- Job: bond charcoal pellets to a copper panel in a cryopump and lead their heat into it.
- Panel face, hollow side: two flat legs 28 mm long at 90 degrees, joined by a fold of 13 mm radius, 106.4 mm high. Over the fold the top edge is cut back by 4 mm.
- Pellets: 3 mm across, in 22 upright columns at 3.1 mm pitch, each 98 mm tall with its gaps. They are pressed in by hand, about 20 minutes a panel.
- At least 70% of each pellet's diameter must stay clear, so that its pores can take up hydrogen.
- Cycles between 66 °C and 10 K, over which copper shrinks about 0.33% from room temperature.
- High vacuum to 1e-9 mbar: low outgassing.
- 3,600 a year.

Shrinkage picks the resin. An unfilled epoxy shrinks about 1% on the way to 10 K, three times as much as the copper. Alumina-filled Stycast 2850FT shrinks 0.44%, outgasses little and, with catalyst 9, stays workable for about 45 minutes, long enough for one panel. The remaining mismatch still has to prove itself in cold cycling.

It is spread as a wet film with the hollow face up, and the pellets shape it. They stop 0.1 mm short of the copper, which keeps the heat path short, and the displaced resin rises to 0.8 mm between columns. Each pellet is then sunk 0.7 mm, leaving 77% of its diameter clear.

The film runs 26 mm along each leg, so 2 mm of bare metal remains at the edge, where its corner is feathered. It is as tall as the columns, 98 mm, and sits 0.5 mm below the panel's middle. That leaves 0.7 mm of copper above it at the cut-back fold.

The model, in build123d:

```python
"""Epoxy bed."""

import math
from build123d import *

FOLD_ANGLE = 90
FOLD_R = 13
PELLET_D = 3
SHORT, MEDIUM, LONG = 5.5, 6.5, 8  # one grade, sold broken to random lengths
COLUMN = 7 * [SHORT] + 5 * [MEDIUM] + 3 * [LONG]
END_GAP = 0.2
COLUMNS = 22
COLUMN_PITCH = 3.1
BED_T = 0.8  # where it has risen between two columns
BED_FEATHER = 0.6
BED_LEG = 26
BED_H = sum(COLUMN) + len(COLUMN) * END_GAP
BOND_LINE = 0.1
LEG_FACE = Plane.YZ.rotated((0, 0, -FOLD_ANGLE / 2)).offset(-FOLD_R)


def column_place(number):
    """Where a column stands in its pocket, with x pointing away from the panel."""
    radius = FOLD_R - BOND_LINE - PELLET_D / 2
    run = (number - (COLUMNS - 1) / 2) * COLUMN_PITCH
    turn = max(-FOLD_ANGLE / 2, min(FOLD_ANGLE / 2, math.degrees(run / radius)))
    return Rot(0, 0, -turn) * Pos(-radius, run - radius * math.radians(turn))


COLUMN_PLACES = [column_place(number) for number in range(COLUMNS)]


def half_vee(radius, thickness, leg, height):
    """Half of the fold and one leg, with their pocket face at that radius."""
    face = LEG_FACE.offset(FOLD_R - radius)
    with BuildPart(mode=Mode.PRIVATE) as half:
        with BuildSketch(face):
            Rectangle(leg, height, align=(Align.MIN, Align.CENTER))
        extrude(amount=-thickness)
        revolve(half.faces().sort_by(Axis(face.origin, face.x_dir))[0], Axis.Z, FOLD_ANGLE / 2)
    return half.part


half = half_vee(FOLD_R - BED_T, BED_T, BED_LEG, BED_H)
with BuildPart() as bed:
    add(half)
    chamfer(bed.edges().filter_by(Axis.Z).sort_by(Axis.X)[-1], BED_FEATHER)
    mirror(about=Plane.XZ)
    with Locations(COLUMN_PLACES):  # the prints that the pellets leave in the wet film
        Cylinder(PELLET_D / 2, BED_H, mode=Mode.SUBTRACT)

result = bed.part
```
